Flat pieces serve a toy rabbit as four paws and a forehead. Each plugs onto the edge of a bar. Datum: the middle of the piece, x along it.

- The bar's edge is 38 mm long and 7 mm wide, with three studs at 14 mm spacing: 4.42 mm diameter, flattened on two sides to 3.4 mm across the bar's width, 3.5 mm long.
- On the forehead the piece sits centred, with studs at x -14, 0 and 14.
- As a paw it is shifted by 7 mm, with studs at x -21, -7 and 7, so that its far end reaches past the bar.
- Moulded stud spacings vary slightly; a child must still push the piece on by hand.
- Studs should not stand out of the outer face.
- Paws skid on smooth floors. If a leg is forced, the end takes 11 N edgewise.
- Needed: 100,000 a year.

Both positions must work with one piece, so the strip has five holes at 7 mm pitch. When it is shifted, the third stud falls just beyond the end, where a shallow round notch clears it and the two others hold.

Centred, three tight studs would fight each other if their spacing strays. Inside its round mouth the middle hole is therefore a slot of 4.7 × 4.45 mm, and only the outer two grip.

The strip is 38 mm long, as the bar, and 12.5 mm wide to give a broad paw. At 3.7 mm thick it hides the studs by 0.2 mm. Both faces are sunk by 0.5 mm between rim, hole tubes and a middle rib, which saves plastic and makes front and back alike. With 11 N at the end, 12 mm from the last stud, the section through a hole sees only about 2 MPa. ABS suits the drops, and a plain two-plate mould suits the quantity.

CAD program (FreeCAD, mm):

```python
"""Strip."""

import FreeCAD as App
import Part
from FreeCAD import Vector
from math import radians, tan

PITCH = 7
EDGE = 5  # from the last hole to the edge
HOLE = 4.4
TUBE = 6.7
TIE = 2
LEAD_IN, LAND = 0.2, 0.8  # a hole is straight over its land, and drafted from there to its mouth
DRAFT = 1
BORE_DRAFT = 0.6
BAR_HOLES = (5, 1)
STRIP_WIDE, STRIP_THICK, STRIP_CORNER = 12.5, 3.7, 1.5
STRIP_RIM, STRIP_SUNK, STRIP_NOTCH = 1.3, 0.5, 4.8
STRIP_SLOT = (4.7, 4.45)  # inside its round mouth the middle hole is a slot, which takes up the stray of a third stud
BAR_HALF = 2 * PITCH + EDGE
UP = Vector(0, 0, 1)


def spread(count):
    """Places of a row of holes about its middle."""
    return [(k - (count - 1) / 2) * PITCH for k in range(count)]


def lean(height, angle=DRAFT):
    return height * tan(radians(angle))


def rounded(length, width, radius, z):
    """Outline of a rounded rectangle about the z axis."""
    x, y = length / 2, width / 2
    a, b = x - radius, y - radius
    return Part.Wire([
        Part.makeLine(Vector(x, -b, z), Vector(x, b, z)),
        Part.makeCircle(radius, Vector(a, b, z), UP, 0, 90),
        Part.makeLine(Vector(a, y, z), Vector(-a, y, z)),
        Part.makeCircle(radius, Vector(-a, b, z), UP, 90, 180),
        Part.makeLine(Vector(-x, b, z), Vector(-x, -b, z)),
        Part.makeCircle(radius, Vector(-a, -b, z), UP, 180, 270),
        Part.makeLine(Vector(-a, -y, z), Vector(a, -y, z)),
        Part.makeCircle(radius, Vector(a, -b, z), UP, 270, 360),
    ])


def bore(diameter, height, land=LAND):
    """A hole from z = 0 up to a face: a straight land, a drafted length and a lead-in."""
    r, neck = diameter / 2, height - LEAD_IN
    wall = [(r, land), (r + lean(neck - land, BORE_DRAFT), neck)] if land < neck else [(r, neck)]
    points = [(0, 0), (r, 0), *wall, (r + LEAD_IN, height), (0, height), (0, 0)]
    profile = Part.Face(Part.makePolygon([Vector(x, 0, z) for x, z in points]))
    return profile.revolve(Vector(0, 0, 0), UP, 360)


holes = [Vector(x, 0, 0) for x in spread(BAR_HOLES[0])]
half = STRIP_THICK / 2
inset = lean(half)
part = Part.makeLoft([
    rounded(2 * BAR_HALF, STRIP_WIDE, STRIP_CORNER, 0),
    rounded(2 * (BAR_HALF - inset), STRIP_WIDE - 2 * inset, STRIP_CORNER - inset, half),
], True, True)

floor = half - STRIP_SUNK
sunk = Part.Face(rounded(2 * (BAR_HALF - STRIP_RIM), STRIP_WIDE - 2 * STRIP_RIM, 0.6, floor))
sunk = sunk.extrude(Vector(0, 0, STRIP_SUNK))
sunk = sunk.cut(Part.makeBox(2 * BAR_HALF, TIE, STRIP_SUNK, Vector(-BAR_HALF, -TIE / 2, floor)))
for p in holes:
    sunk = sunk.cut(Part.makeCylinder(TUBE / 2, STRIP_SUNK, p + Vector(0, 0, floor)))
part = part.cut(sunk)

for p in holes:
    part = part.cut(bore(HOLE, half).translated(p))

r = STRIP_SLOT[1] / 2
c = STRIP_SLOT[0] / 2 - r
slot = Part.Wire([
    Part.makeCircle(r, Vector(c, 0, 0), UP, -90, 90),
    Part.makeLine(Vector(c, r, 0), Vector(-c, r, 0)),
    Part.makeCircle(r, Vector(-c, 0, 0), UP, 90, 270),
    Part.makeLine(Vector(-c, -r, 0), Vector(c, -r, 0)),
])
part = part.cut(Part.Face(slot).extrude(Vector(0, 0, half)))

for x in (-3 * PITCH, 3 * PITCH):  # room for the next stud of the row
    part = part.cut(Part.makeCylinder(STRIP_NOTCH / 2, STRIP_THICK, Vector(x, 0, -half)))

part = part.fuse(part.mirror(Vector(0, 0, 0), UP)).removeSplitter()

result = part
Part.show(result)
```
